Design the shaft of a belt-driven grinding spindle for 22,000 rpm, 200 a year. From its nose face, pairs of bearings with 30 mm bores and 38 mm inner rings fill 35.5 to 61.5 mm and 323.5 to 349.5 mm, each clamped from outside by a 17 mm long M30 × 1 nut. Covers with 28.25 mm bores surround it at 13 to 17 mm and 368 to 372 mm; non-turning rings between the bearings have 40 mm bores. A pulley's 1:10 taper bore, 24 mm at its large end, runs from 374 to 398 mm, where an M12 × 1 nut, threaded 13 mm deep, draws it on. The nose takes a quill with a 14.997 mm pilot 14 mm long, an M14 × 1.5 tail reaching 33 mm deep and a 28 mm collar, and is held by a 25 mm spanner 8.5 mm thick. Loads are 300 N of belt pull at 396.5 mm, 100 N sideways and 50 N rearward 78 mm ahead of the nose, and 3 N m.

Bending stress is small: the belt causes, at the rear thread relief, 300 × 47.5 / 2,249 = 6 N/mm². The shaft is therefore sized for stiffness and true running. Tempered 42CrMo4 bar is turned, milled, nitrided, ground between centres and balanced.

The middle is 38 mm, as large as the inner rings, and still 1 mm clear of the non-turning rings. It forms 4 mm shoulders for both pairs. Journals are 30.003 mm for a light press fit, with a 29.5 mm lead-in. The 28 mm nose passes through the M30 × 1 nut.

In the nose, a 15 mm socket 16 mm deep centres the quill, and the thread behind it only pulls. A 17 mm conical mouth is kept as the grinding centre. Two flats 9 mm long take the spanner.

The taper ends 1 mm before the pulley's taper bore does, so the nut presses on the pulley alone. There is no keyway to upset balance.

CAD program (FreeCAD, mm):

```python
"""Shaft, with z toward the pulley. z = 0 is the front face of the sleeve around the bearings, 21 mm behind the nose face."""

from math import cos, radians, tan

import FreeCAD as App
import Part
from FreeCAD import Vector

EDGE = 0.5  # chamfer on edges that are handled
RELIEF_W, RELIEF_H, RELIEF_RAMP = 2.5, 0.5, 1.5  # undercut for the grinding wheel at a shoulder
THREAD_RELIEF_W = 2.5
DRILL_POINT = 118
BEARING_BORE = 30
BEARING_W = 13
PAIR_L = 2 * BEARING_W
NUT_THREAD_D, NUT_PITCH, NUT_RELIEF_D = 30, 1, 28.4
NUT_W = 17
SLEEVE_L = 340
CAP_T = 8
REAR_CAP_T = 11  # lets the rear nut's set screws stand behind the sleeve, in reach of their key
CAP_WEB = 4
AXIAL_GAP = 1.5
NOSE_D, NOSE_L = 28, 13
FLATS, NOSE_FLAT_FROM, NOSE_FLAT_L = 25, 3.5, 9  # flats for a thin spanner, DIN 475
SHAFT_D = 38
JOURNAL_D = BEARING_BORE + 0.003  # ground 1 to 5 um over the measured bores, a light press fit
JOURNAL_LEAD_D, JOURNAL_LEAD_L = 29.5, 1
SOCKET_D, SOCKET_L = 15, 16  # quill socket, ground to a plug gauge, 0 to 2 um over
SOCKET_TAP_DEPTH, SOCKET_DRILL_DEPTH = 36, 41
TAPER_D, TAPER, TAPER_L = 24, 1 / 10, 24  # pulley seat, keyless for balance
END_D, END_PITCH, END_L, END_RELIEF_D = 12, 1, 12, 10.4  # M12 x 1
CENTRE_D, NOSE_CENTRE_D = 5, 17  # mouths of the 60 degree centres
TAIL_D = 14
TAIL_PITCH = 1.5
PULLEY_GAP = 2
DRAW = 1  # the taper ends this far short of the nut
NOSE = -CAP_T - NOSE_L
PAIR_DEPTH = CAP_WEB + AXIAL_GAP + NUT_W  # from a cap's outer face
FRONT_PAIR = PAIR_DEPTH - CAP_T
FRONT_SHOULDER = FRONT_PAIR + PAIR_L
REAR_PAIR = SLEEVE_L + REAR_CAP_T - PAIR_DEPTH
REAR_SHOULDER = REAR_PAIR - PAIR_L
FRONT_THREAD, REAR_THREAD = FRONT_PAIR - NUT_W, REAR_PAIR + NUT_W
FRONT_JOURNAL, REAR_JOURNAL = FRONT_PAIR + EDGE, REAR_PAIR - EDGE
PULLEY = SLEEVE_L + REAR_CAP_T + PULLEY_GAP
TAPER_START, TAPER_END = PULLEY - DRAW, PULLEY + TAPER_L - DRAW
SHAFT_END = TAPER_END + END_L


def taper_d(z):
    """Diameter of the pulley seat, z behind the pulley's front face."""
    return TAPER_D - TAPER * z


def section(*corners):
    """Half section through the axis, from (diameter, z) corners."""
    points = [Vector(d / 2, 0, z) for d, z in corners]
    return Part.Face(Part.makePolygon(points + points[:1]))


def band(outer, inner, z0, z1):
    """Half section of a ring or a groove."""
    return section((inner, z0), (outer, z0), (outer, z1), (inner, z1))


def undercut(d, z, way):
    """Half section of the undercut at shoulder z of a seat that lies toward way."""
    floor, clear, end = d / 2 - RELIEF_H, d / 2 + RELIEF_H, z + way * RELIEF_W
    bend = RELIEF_H * (1 - cos(radians(45)))
    arc_start = Vector(floor + RELIEF_H, 0, z)
    arc_end = Vector(floor, 0, z + way * RELIEF_H)
    arc = Part.Arc(arc_start, Vector(floor + bend, 0, z + way * bend), arc_end).toShape()
    sides = Part.makePolygon([
        arc_end,
        Vector(floor, 0, end - way * RELIEF_RAMP),
        Vector(clear, 0, end + way * RELIEF_RAMP),
        Vector(clear, 0, z),
        arc_start])
    return Part.Face(Part.Wire([arc] + sides.Edges))


def blind(d, depth, z=0, way=1):
    """Half section of a drilled hole with its point, from the face at z."""
    point = d / 2 / tan(radians(DRILL_POINT / 2))
    return section((0, z), (d, z), (d, z + way * depth), (0, z + way * (depth + point)))


def centre(mouth, z, way):
    """Half section of a 60 degree centre, from the face at z."""
    return section((0, z), (mouth, z), (0, z + way * mouth * cos(radians(30))))


def turned(half):
    """Solid of revolution of a half section."""
    return half.revolve(Vector(0, 0, 0), Vector(0, 0, 1), 360)


shaft = turned(section(
    (0, NOSE), (NOSE_D - 2 * EDGE, NOSE), (NOSE_D, NOSE + EDGE), (NOSE_D, FRONT_THREAD),
    (NUT_THREAD_D, FRONT_THREAD + NUT_PITCH), (NUT_THREAD_D, FRONT_JOURNAL),
    (JOURNAL_LEAD_D, FRONT_JOURNAL), (JOURNAL_D, FRONT_JOURNAL + JOURNAL_LEAD_L), (JOURNAL_D, FRONT_SHOULDER),
    (SHAFT_D - 2 * EDGE, FRONT_SHOULDER), (SHAFT_D, FRONT_SHOULDER + EDGE),
    (SHAFT_D, REAR_SHOULDER - EDGE), (SHAFT_D - 2 * EDGE, REAR_SHOULDER),
    (JOURNAL_D, REAR_SHOULDER), (JOURNAL_D, REAR_JOURNAL - JOURNAL_LEAD_L), (JOURNAL_LEAD_D, REAR_JOURNAL),
    (NUT_THREAD_D, REAR_JOURNAL), (NUT_THREAD_D, REAR_THREAD - NUT_PITCH),
    (NOSE_D, REAR_THREAD), (NOSE_D, TAPER_START - EDGE), (NOSE_D - 2 * EDGE, TAPER_START),
    (taper_d(-DRAW), TAPER_START), (taper_d(TAPER_L - DRAW), TAPER_END),
    (END_D, TAPER_END), (END_D, SHAFT_END - END_PITCH), (END_D - 2 * END_PITCH, SHAFT_END), (0, SHAFT_END)))
for d, z in ((NUT_RELIEF_D, FRONT_JOURNAL - THREAD_RELIEF_W), (NUT_RELIEF_D, REAR_JOURNAL), (END_RELIEF_D, TAPER_END)):
    shaft = shaft.cut(turned(band(SHAFT_D, d, z, z + THREAD_RELIEF_W)))
shaft = shaft.cut(turned(undercut(JOURNAL_D, FRONT_SHOULDER, -1)))
shaft = shaft.cut(turned(undercut(JOURNAL_D, REAR_SHOULDER, 1)))
# quill socket
shaft = shaft.cut(turned(band(SOCKET_D, 0, NOSE, NOSE + SOCKET_L)))
shaft = shaft.cut(turned(band(SOCKET_D + 2 * RELIEF_H, 0, NOSE + SOCKET_L - RELIEF_W, NOSE + SOCKET_L)))
shaft = shaft.cut(turned(band(TAIL_D, 0, NOSE, NOSE + SOCKET_TAP_DEPTH)))
shaft = shaft.cut(turned(blind(TAIL_D - TAIL_PITCH, SOCKET_DRILL_DEPTH, NOSE)))
# centres
shaft = shaft.cut(turned(centre(NOSE_CENTRE_D, NOSE, 1)))
shaft = shaft.cut(turned(centre(CENTRE_D, SHAFT_END, -1)))
# spanner flats
for x in (FLATS / 2, -FLATS / 2 - NOSE_D):
    shaft = shaft.cut(Part.makeBox(NOSE_D, 2 * NOSE_D, NOSE_FLAT_L, Vector(x, -NOSE_D, NOSE + NOSE_FLAT_FROM)))

result = shaft.removeSplitter()
Part.show(result)
```
